This part brings a servo motor's three phases out through its housing, to a plug on top. 20,000 a year.
- Datum: the housing's top face, at the middle contact; x runs along the motor, y across.
- Housing: aluminium, 2 mm thick here, with a round-ended slot 7.5 mm long in y and 2.5 wide.
- Contacts: three bought pins, 0.8 x 12 mm, 2.5 mm apart in y, from +4 to -8. Each has a neck 0.1 deep and 0.8 long, which begins 4.2 mm below its top.
- Below: the pins are soldered into forks whose middles lie 6.6 to 6.8 mm down. Soldered coil pins stand close in front, with tips at x -1.1, 3.4 mm down.
- Above: a plug 3 x 8 mm whose sole rests at +1. Its front has a keyway 0.4 deep and 3.7 wide. A plug turned round must not go on.
- 48 V, 4.2 A peak.

Three live pins pass through an aluminium slot, so I mould the insulation round them in PA6 V0. The pins' necks lie inside the plastic and key them against the plug's push and pull.

A spigot of 7.4 x 2.4 mm, 2 mm deep, fills the slot with 0.05 mm a side for adhesive. Above it a 1 mm flange, 8.5 x 3.5 mm, rests on the housing and carries the plug's sole.

Below the spigot a thinner tongue, 1.7 mm wide, runs on to 4.8 mm down. It keeps plastic between the phase pins and the coil pins in front: its face is at x -0.85 and their tips at -1.1. It stops short of the forks, so the pins' ends are bare for soldering.

The key stands 2 mm above the flange, 3.4 mm wide, with its face at x -1.2. It enters the plug's keyway with 0.1 mm to spare. A reversed plug overlaps it by 0.3 mm. A 0.3 mm chamfer all round the key's top would take all of that: the plug would land on a 45° ramp, which could lead it on and swap the two outer phases. So the key's top edge toward the pins is sharp, and a reversed plug meets 0.3 mm of flat; the other three edges have the chamfer. The plug's holes are 1.1 mm wide and let it shift 0.15 mm on the pins, which still leaves 0.15 mm of flat under a reversed plug. The right way round, a shifted plug may catch on the edge by 0.05 mm, and goes on once it is centred.

CAD program (CadQuery, mm):

```python
"""Power header. Moulded round its three pins. Its spigot is bonded in the housing's slot, and its tongue leads the pins down to the forks."""

import cadquery as cq

LEAD_IN = 0.3
RIB_DRAFT = 0.5
LEAD_SLOT_W = 2.5
CONTACT_PITCH = 2.5
CONTACT_PIN = (0.8, 12)  # across, long
CONTACT_PIN_TOP = 4
CONTACT_NECK = (0.1, 0.8)  # deep, long: it keys a contact into the moulding
HEADER_R = 1.75
HEADER_T = 1
HEADER_PLAY = 0.05
HEADER_SPIGOT_L = 2
HEADER_TONGUE_R = 0.85  # keeps the pins from the coil pins' solder joints
HEADER_TONGUE_L = 4.8
HEADER_KEY = (1.2, 3.4, 2)  # deep, wide, high: a plug that is turned round lands on it
PLUG_W = 3
PLUG_KEYWAY = 0.4


def contact_places():
    """U, V and W, across the motor."""
    return [(0, CONTACT_PITCH), (0, 0), (0, -CONTACT_PITCH)]


def neck(radius, z):
    """(radius, z) of a contact's neck, upward from z."""
    deep, long = CONTACT_NECK
    return [(radius, z), (radius - deep, z + deep), (radius - deep, z + long - deep), (radius, z + long)]


def make_header_pin():  # pointed at both ends
    r, top, foot, tip = CONTACT_PIN[0] / 2, CONTACT_PIN_TOP, CONTACT_PIN_TOP - CONTACT_PIN[1], CONTACT_PIN[0] / 3
    return (
        cq.Workplane("XZ")
        .polyline([(0, foot), (r - tip, foot), (r, foot + tip), *neck(r, -HEADER_T), (r, top - tip), (r - tip, top), (0, top)])
        .close()
        .revolve(360, (0, 0), (0, 1))
    )


def header_pins():
    pin = make_header_pin()
    return [pin.translate((x, y, 0)) for x, y in contact_places()]


def contact_row(radius):
    return cq.Workplane("XY").slot2D(2 * CONTACT_PITCH + 2 * radius, 2 * radius, 90)


deep, wide, high = HEADER_KEY
key_at = PLUG_KEYWAY - PLUG_W / 2 - 2 * HEADER_PLAY

spigot = contact_row(LEAD_SLOT_W / 2 - HEADER_PLAY).extrude(-HEADER_SPIGOT_L).faces("<Z").edges().chamfer(0.2)
tongue = contact_row(HEADER_TONGUE_R).extrude(-HEADER_TONGUE_L, taper=RIB_DRAFT)
flange = contact_row(HEADER_R).extrude(HEADER_T)
key = (
    cq.Workplane("XY", origin=(key_at - deep, 0, 0))
    .box(deep, wide, HEADER_T + high, centered=(False, True, False))
    .faces(">Z")
    .edges("not >X")
    .chamfer(LEAD_IN)  # the edge toward the pins stays sharp: it stops a reversed plug
)

header = spigot.union(tongue).union(flange).union(key)
for pin in header_pins():
    header = header.cut(pin)

result = header
```
